Hands must be kept off two things behind a granulator's cutting chamber: a pair of knife adjusters and the heel of a swinging cradle. From the middle of the chamber's rear face at deck level, the adjusters stand 12.5 mm out at 162 mm up, 156 mm apart, and the heel, up to 268 mm wide, swings 20 mm out at about 60 mm up. M6 threads are ready in the face, 214 mm up, and in the welded deck, 40 mm back, each pair 180 mm apart; a motor can come as near as 60 mm behind the face, a cabinet wall stands 175 mm to the right, and fitters take the part off with hand tools on each of 300 machines a year.

This is a guard that carries no load, so a folded box of 2 mm DC01 is enough, cut by laser and bent on the brake.

The box is 200 mm high and 332 mm wide, which covers the adjusters and the whole heel. It is 24 mm deep inside, and so leaves about 11.5 mm behind the adjusters and nearly 4 mm behind the heel.

A lip at the top lies on the chamber's face, and a foot at the bottom lies on the deck. The foot points rearward, where a key reaches its screws from above. It ends 50 mm behind the face, 10 mm short of the motor's nearest position.

The side flanges stop 0.5 mm short of the chamber, so that the screws can pull the lip flat. The chamber and the welded deck do not line up exactly. Holes of 7.5 mm therefore give each M6 screw 0.75 mm of play all round.

The part in OpenSCAD (millimetres):

```openscad
// Rear cover. The origin is the middle of the chamber's rear face at deck level: x runs out from the face, y up, z across.

$fn = 96;
eps = 0.01;

SIDES = [-1, 1];

DECK_Z = 388;
COVER_T = 2;
COVER_DEEP = 26;
COVER_TOP = 588;
COVER_LIP = 24;
COVER_W = 332;
COVER_SCREW_X = 90;
COVER_SCREW_OUT = 14;
COVER_SCREW_D = 7.5;

t = COVER_T;
high = COVER_TOP - DECK_Z;
half = COVER_W / 2;

function heading(a, b) = (b - a) / norm(b - a);
function left(way) = [-way[1], way[0]];

// A right-angled corner, rounded between the headings before and after it.
function bend(corner, before, after, r) =
    [for (a = [0 : 360 / $fn : 90])
        corner + r * (after - before) - r * (after * cos(a) - before * sin(a))];

// The line that runs to the left of the given one, with its left and right turns rounded.
function beside(points, by, r_left, r_right) =
    let (last = len(points) - 1)
    [for (k = [0 : last])
        let (
            before = heading(points[max(k, 1) - 1], points[max(k, 1)]),
            after = heading(points[min(k, last - 1)], points[min(k, last - 1) + 1])
        )
        each (k == 0 || k == last)
            ? [points[k] + by * left(before)]
            : bend(points[k] + by * (left(before) + left(after)), before, after,
                   left(before) * after > 0 ? r_left : r_right)];

// Section of a folded sheet: one face follows the points, and the metal lies to their left.
module folded(points, thickness, radius) {
    face = beside(points, 0, radius + thickness, radius);
    other = beside(points, thickness, radius, radius + thickness);
    polygon(concat(face, [for (k = [len(other) - 1 : -1 : 0]) other[k]]));
}

module screw_hole() {
    translate([0, 0, -eps])
        cylinder(d = COVER_SCREW_D, h = t + 2 * eps);
}

module cover() {
    section = [
        [0, high + COVER_LIP],
        [0, high - t],
        [COVER_DEEP - t, high - t],
        [COVER_DEEP - t, 0],
        [COVER_DEEP + COVER_LIP, 0]
    ];
    wings = [[0.5, -half], [COVER_DEEP, -half], [COVER_DEEP, half], [0.5, half]];

    difference() {
        union() {
            linear_extrude(2 * (half - 2 * t), center = true)
                folded(section, t, t);
            translate([0, high / 2, 0])
                rotate([90, 0, 0])
                    linear_extrude(high - 5 * t, center = true)
                        folded(wings, t, t);
        }
        for (s = SIDES) {
            // top screws
            translate([0, high + COVER_SCREW_OUT, s * COVER_SCREW_X])
                rotate([0, 90, 0])
                    screw_hole();
            // foot screws
            translate([COVER_DEEP + COVER_SCREW_OUT, t, s * COVER_SCREW_X])
                rotate([90, 0, 0])
                    screw_hole();
        }
    }
}

cover();
```
